- Carries a gripper's servo on the horn of the wrist-roll servo behind it. Both servos share one axis.
- Datum: the roll horn's face, z = 0, with z toward the gripper.
- The roll horn is 17 mm across, with a 6 mm pilot 1.2 mm high and four plain 4 mm holes on a 12 mm circle.
- The gripper servo's flat back is 24 mm wide and runs from y = +9 to y = -27. It has plain 4 mm holes at (±6, -18) and (±6, -24).
- Push rivets fit all these holes. The short kind takes 2.2 mm of material under a head 5 mm across and 0.7 mm high.
- The roll servo's case turns past, 3 mm behind the horn's face.
- Load: 350 g held 68 mm in front of the horn, with the hand level.
- Thickness here lengthens the lever on the wrist. Five a year.

Rivets go in from both sides, so heads must sink into both faces. Each hole keeps the 2.2 mm web that the short rivet wants. A 1.3 mm recess takes the 0.7 mm head, and together they make a plate 3.5 mm thick. The heads on the horn then clear the gripper servo's back, and those behind clear the turning case.

Held level, the payload bends the joint by 3.43 x 0.068 = 0.23 N·m. Across the horn's 12 mm circle that is about 19 N on a rivet.

Four rivets hold the horn, centred by its pilot in a 6.3 mm hole. Three hold the gripper servo by its tail. At the other end a lip 14 mm long and 3 mm high stands against the servo's head and keeps it straight.

The plate is solid PLA, printed on the horn's side. Only the recesses in that face need supports.

The part in FreeCAD (millimetres):

```python
"""Hand plate. Joins the roll horn, at z = 0, to the gripper servo's back; a straight lip at the end of the servo's head locates it."""

import math
import FreeCAD as App
import Part
from FreeCAD import Vector

GAP = 0.2  # between the lip and the gripper servo's head
XL_W = 24
XL_HEAD = 9
XL_HORN_PCD = 12
XL_GRID = 6
XL_TAIL_HOLES = [(x, y) for x in (-XL_GRID, XL_GRID) for y in (-3 * XL_GRID, -4 * XL_GRID)]
XL_HAND_HOLES = [hole for hole in XL_TAIL_HOLES if hole != (XL_GRID, -3 * XL_GRID)]  # the roll servo covers the fourth at the angle of assembly, 39 degrees from its middle; at the middle all four are free
SHORT_WEB = 2.2
RIVET_CLEAR, RIVET_HEAD_CLEAR = 4.1, 5.4
PILOT_D = 6
HAND_PLATE_T, PLATE_TAIL = 3.5, 28.5


def circle_of(diameter, count=4, start=0):
    angles = [math.radians(start + 360 * k / count) for k in range(count)]
    return [(diameter / 2 * math.cos(a), diameter / 2 * math.sin(a)) for a in angles]


def at_height(points, z):
    return [Vector(x, y, z) for x, y in points]


plate = Part.makeBox(XL_W, XL_HEAD + PLATE_TAIL + 2, HAND_PLATE_T, Vector(-XL_W / 2, -PLATE_TAIL, 0))
plate = plate.makeFillet(2.5, [e for e in plate.Edges if abs(e.Length - HAND_PLATE_T) < 1e-6])
lip = Part.makeBox(14, 2 - GAP, 3, Vector(-7, XL_HEAD + GAP, HAND_PLATE_T))
plate = plate.fuse(lip).removeSplitter()

cuts = []
for p in at_height(circle_of(XL_HORN_PCD), 0):
    cuts.append(Part.makeCylinder(RIVET_CLEAR / 2, HAND_PLATE_T, p))
for p in at_height(circle_of(XL_HORN_PCD), SHORT_WEB):
    cuts.append(Part.makeCylinder(RIVET_HEAD_CLEAR / 2, HAND_PLATE_T, p))
cuts.append(Part.makeCylinder(XL_HORN_PCD / 2, HAND_PLATE_T, Vector(0, 0, SHORT_WEB)))
cuts.append(Part.makeCylinder(PILOT_D / 2 + 0.15, HAND_PLATE_T))
for p in at_height(XL_HAND_HOLES, 0):
    cuts.append(Part.makeCylinder(RIVET_CLEAR / 2, HAND_PLATE_T, p))
    cuts.append(Part.makeCylinder(RIVET_HEAD_CLEAR / 2, HAND_PLATE_T - SHORT_WEB, p))

result = plate.cut(cuts).removeSplitter()
Part.show(result)
```
